Power and signal cables run under a cabinet's roof, from a switch panel at the rear to equipment below. This tray carries them.

Datum: middle of the front roof rail, y rearward, x across from the tray's centre line.
- Supports: the underside of that rail, and the switch panel's face at y 4,245. The tray is welded to both. None between.
- The cables pass the panel through a window 500 mm wide and 100 mm high. Its top edge lies 25 mm below the rail's underside, and the tray's walls meet the panel above it.
- Four groups must stay apart: sensors, heaters, pumps, mains.
- Cables go down at y 550, 1,700, 2,850 and 4,000 (sensors at x −190, heaters at x 0), at y 1,100 (pumps, x 110) and at y 300 (sensors, x −190).
- Mains cables come in from the −x side near y 100, at the height of the tray.
- Cable weight up to 45 kg; sag at most 15 mm.
- 60 a year.

The tray has to bridge 4.2 m by itself, so its side walls work as beams.

It is a channel of 2 mm DC01, 500 mm wide with walls 85 mm high above its floor, laser cut, folded and powder coated, but for its ends, which stay bare for the welds. Tray and cables weigh about 87 kg. That gives some 50 MPa at the top edges and about 6 mm of sag. Walls of 40 mm would let it sag more than 40 mm.

The floor has four lanes. Openings of 60 × 240 mm, one of them shorter for the gas box cables at y 300, let the sensor, heater and pump cables down where they are needed. Pairs of slots along every lane take cable ties, so the groups stay apart.

The mains come in through a notch in one wall, 215 mm long. It lies close to the front support, where the bending moment is small, and leaves 20 mm of wall standing.

The bends have an inside radius of 8 mm.

The part in CadQuery (millimetres):

```python
"""Roof tray."""

import cadquery as cq

RIGHT = (1, 0, 0)
BACK = (0, 1, 0)
LINE_DEPTH = 6450
MIDDLE_Y = LINE_DEPTH / 2
TUBE_COUNT, TUBE_PITCH = 4, 1150
TUBE_Y = [MIDDLE_Y + (k - (TUBE_COUNT - 1) / 2) * TUBE_PITCH for k in range(TUBE_COUNT)]
BAR = 60
SKIN = 20  # face of the doors to face of the rails
FLAT_SHEET = 2


def spaced(count, pitch):
    return [(k - (count - 1) / 2) * pitch for k in range(count)]


SERVICE_WIDTH = 4550
SERVICE_Y0 = MIDDLE_Y - SERVICE_WIDTH / 2
GLANDS_AT = (6490, 1100)
TIE_SLOT = (12, 6, 24)
PLATE_SHEET = 3
POWER_PLATE_AT = (6815, 5248)
ROOF_TRAY_X = 6880
ROOF_TRAY_Y = (SERVICE_Y0 + SKIN + BAR / 2, POWER_PLATE_AT[1] - PLATE_SHEET)
ROOF_TRAY = (500, 85)
TRAY_NOTCH = (1045, 1260, 20)
SENSOR_LANE = 6690
HEATER_LANE = 6880
PUMP_LANE = 6990
MAINS_LANE = 7085
DROP_OUT = (60, 240)
DROP_Y = [y + 50 for y in TUBE_Y]
ROOF_TIE_Y = [y + k for y in TUBE_Y for k in (-350, 230)]
PUMP_DROP_Y = 2100
GAS_DROP_Y = 1300
HEATER_TIE_X = 6770


def openings(body, cuts, z0, z1):
    """Cuts square (x, y, w, h) openings from z0 to z1."""
    for w, h in dict.fromkeys(cut[2:] for cut in cuts):
        points = [cut[:2] for cut in cuts if cut[2:] == (w, h)]
        tools = (
            cq.Workplane("XY", origin=(0, 0, z0))
            .pushPoints(points)
            .rect(w, h)
            .extrude(z1 - z0)
            .edges("|Z")
            .fillet(min(2 * (z1 - z0), min(w, h) / 4))
        )
        body = body.cut(tools)
    return body


def tie_bridges(spots, along=RIGHT):
    """Pairs of slots, for ties round what runs along x or y."""
    size = TIE_SLOT[:2] if along[0] else TIE_SLOT[1::-1]
    return [(x + k * along[1], y + k * along[0], *size) for x, y in spots for k in spaced(2, TIE_SLOT[2])]


def make_roof_tray():
    """Sensor, heater, pump and mains cables lie in four lanes. The mains pass through the notch, the others leave through the floor.

    The solid's y is 1,000 more than the brief's. Its x = 0 is the tray's centre line, which the constants above put at 6,880.
    z = 0 is the upper face of the floor, 85 below the rail's underside.
    """
    (w, h), (y0, y1), t = ROOF_TRAY, ROOF_TRAY_Y, FLAT_SHEET
    drops = [(x, y) for x in (SENSOR_LANE, HEATER_LANE) for y in DROP_Y] + [(PUMP_LANE, PUMP_DROP_Y)]
    lanes = (SENSOR_LANE, HEATER_LANE, PUMP_LANE, MAINS_LANE)
    cuts = [
        *((*p, *DROP_OUT) for p in drops),
        (SENSOR_LANE, GAS_DROP_Y, DROP_OUT[0], DROP_OUT[1] - 80),
        *tie_bridges([(HEATER_TIE_X, y - 100) for y in TUBE_Y]),
        *tie_bridges([(x, y) for x in lanes for y in ROOF_TIE_Y], BACK),
        *tie_bridges([(HEATER_TIE_X, GLANDS_AT[1])]),
    ]

    inside = (
        cq.Workplane("XY", origin=(0, y0, 0))
        .box(w - 2 * t, y1 - y0, h, centered=(True, False, False))
        .faces("<Z")
        .edges("|Y")
        .fillet(4 * t)
    )
    channel = (
        cq.Workplane("XY", origin=(0, y0, -t))
        .box(w, y1 - y0, h + t, centered=(True, False, False))
        .faces("<Z")
        .edges("|Y")
        .fillet(5 * t)
        .cut(inside)
    )

    # the mains come in here
    notch_y0, notch_y1, notch_z = TRAY_NOTCH
    notch = cq.Workplane("XY", origin=(-w / 2, notch_y0, notch_z)).box(
        w / 2, notch_y1 - notch_y0, h - notch_z, centered=False
    )
    channel = channel.cut(notch)

    return openings(channel, [(x - ROOF_TRAY_X, *rest) for x, *rest in cuts], -t, 0)


result = make_roof_tray()
```
